- One side wall of a tracked rover's hull; carries the wheels on overhung axles. One a year.
- Places are (x, z) in mm: forward from the middle axle, up from the ground. Ground clearance at least 30.
- M10 axles: (-118, 52), (0, 52), (118, 52). Idler axle (209, 163) and its plate's M5 screws (70, 174), (129, 174) adjust 16 forward. Idler pull 284 N.
- M6: (-59, 60), (59, 60), (185, 84).
- M5: (-188, 93), (-16, 93), (214, 240), (234, 201).
- 3.5 mm screws: floor z 114, x -225, -150, -80, 24, 74, 117, 190, 230; bulkhead x -53, z 190, 280; front wall x 187, z 160, 225, 340; bearer z 322, x -50, -10, 28; battens x 50, 170, z 292, 332, from inside.
- Deck underside z 381; screws x -40, 50, 170.
- Keep open a 66 mm circle at (-205, 175) for the drive.

So many fixings in one flat wall suit a routed panel. I use 9 mm plywood: thick enough for countersunk screws and for 2.1 mm pilots in its top edge, which take the deck.

The outline starts at z 36 for ground clearance. Behind x -160 its top drops to z 136, which leaves the drive's circle open. It rises to the deck only between x -65 and 200.

The idler needs travel, so its axle gets a 10.5 mm slot and the plate's screws get 8 mm slots, all with 16 mm of movement. Clamping holds the 284 N pull. The axle slot still has about 16 mm of wood ahead of it at full travel.

Most wood screws are countersunk outside. The batten screws are countersunk inside, and the floor screws at x 24, 74, 117 and 190 have plain 3.8 mm holes. Two upper openings pass wires and save weight; a third lies just above the floor. Inside corners of the outline have the router's 4 mm radius.

CAD program (CadQuery, mm):

```python
"""Far hull side: the left one, facing forward.

Drawn with x forward from the middle axle, y up from the ground and the outer face up (+z);
the last step mirrors it, so in the finished part x runs backward.
"""

import cadquery as cq

PLY = 12
THIN_PLY = 9
ROUTER_R = 4  # inside corners of routed panels
CLEAR = {2.9: 3.2, 3: 3.4, 3.5: 3.8, 4: 4.5, 5: 5.5, 6: 6.6, 10: 10.5}
PILOT = {2.9: 2, 3: 2.1, 3.5: 2.5, 4: 2.8}
KEEL_Z, FLOOR_Z, DECK_Z = 36, 108, 381
FLOOR_TOP = FLOOR_Z + PLY
FLOOR_MID = FLOOR_Z + PLY / 2
TAIL_X = -246
BODY_X = -65
BULKHEAD_X = -59
FRONT_WALL_X = 181
BROW_X = 200
NOSE_X = 246
BULKHEAD_TOP = 306
HULL_OUTLINE = [(TAIL_X, 100), (-185, KEEL_Z), (165, KEEL_Z), (228, 98), (NOSE_X, 98), (NOSE_X, 252), (BROW_X, 252), (BROW_X, DECK_Z),
                (BODY_X, DECK_Z), (BODY_X, 172), (-160, 172), (-160, 136), (TAIL_X, 136)]
INSIDE_CORNERS = [(228, 98), (BROW_X, 252), (BODY_X, 172), (-160, 136)]
WINDOW = ((-42, 18), (FLOOR_TOP + 2, 168))  # x and z of the opening just above the floor
HULL_CUTS = [((66, 156), (246, 364)), ((-30, 30), (218, 292))]  # openings for wires and lightness
CUT_R = 10
FLOOR_SCREWS, RAIL_SCREWS = (-225, -150, -80, 230), (24, 74, 117, 190)  # x, along the floor's edge
BULKHEAD_SCREWS = (190, 280)
FRONT_WALL_SCREWS = (160, 225, 340)
DECK_SCREWS = (-40, 50, 170)
BEARER_H = 32
BEARER_SCREWS = (-50, -10, 28)
BEARER_MID = BULKHEAD_TOP + BEARER_H / 2
MEMBERS = [(-59, 60), (59, 60), (185, 84)]
POST_X = (50, 170)
POST_FEET = (292, 332)
BELT_T = 2
ROAD_D = 100
ROAD_PITCH, ROAD_Z = 118, ROAD_D / 2 + BELT_T
ROADS = [(k * ROAD_PITCH, ROAD_Z) for k in (-1, 0, 1)]
IDLER = (209, 163)
REAR_RAIL_AT = (-102, 110)
REAR_RAIL_BOLTS = (-86, 86)
REAR_RAIL_DROP = 17
IDLER_BOLTS = [(70, 174), (129, 174)]
TAKE_UP, TAKE_UP_SLOT = 16, 8  # the idler and its plate slide forward in slots of the hull side, for 2 % more belt
ARM_BOLTS = [(214, 240), (234, 201)]


def slot_centres(spots):
    """Middles of the take-up slots, each of which runs from its spot along x."""
    return [(x + TAKE_UP / 2, y) for x, y in spots]


def oblong(xs, ys, r):
    """A block as thick as the hull side, with rounded corners."""
    return (
        cq.Workplane("XY")
        .box(xs[1] - xs[0], ys[1] - ys[0], THIN_PLY, centered=(True, True, False))
        .edges("|Z")
        .fillet(r)
        .translate((sum(xs) / 2, sum(ys) / 2, 0))
    )


HULL_SCREWS = ([(x, FLOOR_MID) for x in FLOOR_SCREWS] + [(BULKHEAD_X + PLY / 2, z) for z in BULKHEAD_SCREWS]
               + [(FRONT_WALL_X + PLY / 2, z) for z in FRONT_WALL_SCREWS] + [(x, BEARER_MID) for x in BEARER_SCREWS])
REAR_RAIL_HOLES = [(REAR_RAIL_AT[0] + x, REAR_RAIL_AT[1] - REAR_RAIL_DROP) for x in REAR_RAIL_BOLTS]

# the panel, drawn on its outer face
side = (
    cq.Workplane("XY", origin=(0, 0, THIN_PLY))
    .polyline(HULL_OUTLINE)
    .close()
    .extrude(-THIN_PLY)
    .edges("|Z")
    .filter(lambda e: (round(e.Center().x), round(e.Center().y)) in INSIDE_CORNERS)
    .fillet(ROUTER_R)
)

# holes and slots from the outer face
side = (
    side.pushPoints(ROADS)
    .hole(CLEAR[10])
    .pushPoints(slot_centres([IDLER]))
    .slot2D(TAKE_UP + CLEAR[10], CLEAR[10])
    .cutBlind(-THIN_PLY)
    .pushPoints(slot_centres(IDLER_BOLTS))
    .slot2D(TAKE_UP + TAKE_UP_SLOT, TAKE_UP_SLOT)
    .cutBlind(-THIN_PLY)
    .pushPoints(MEMBERS)
    .hole(CLEAR[6])
    .pushPoints(REAR_RAIL_HOLES + ARM_BOLTS)
    .hole(CLEAR[5])
    .pushPoints([(x, FLOOR_MID) for x in RAIL_SCREWS])
    .hole(CLEAR[3.5])
    .pushPoints(HULL_SCREWS)
    .cskHole(CLEAR[3.5], 2 * 3.5, 90)
)

# post screws, countersunk from the inner face, where local y runs down
inner_face = cq.Workplane(cq.Plane(origin=(0, 0, 0), xDir=(1, 0, 0), normal=(0, 0, -1)))
side = (
    side.copyWorkplane(inner_face)
    .pushPoints([(x, -z) for x in POST_X for z in POST_FEET])
    .cskHole(CLEAR[3.5], 2 * 3.5, 90)
)

for cut in HULL_CUTS:
    side = side.cut(oblong(*cut, CUT_R))
side = side.cut(oblong(*WINDOW, ROUTER_R))

# deck screws, down into the top edge
side = (
    side.copyWorkplane(cq.Workplane("ZX", origin=(0, DECK_Z, 0)))
    .pushPoints([(THIN_PLY / 2, x) for x in DECK_SCREWS])
    .hole(PILOT[3], 19)
)

result = side.mirror("YZ")
```
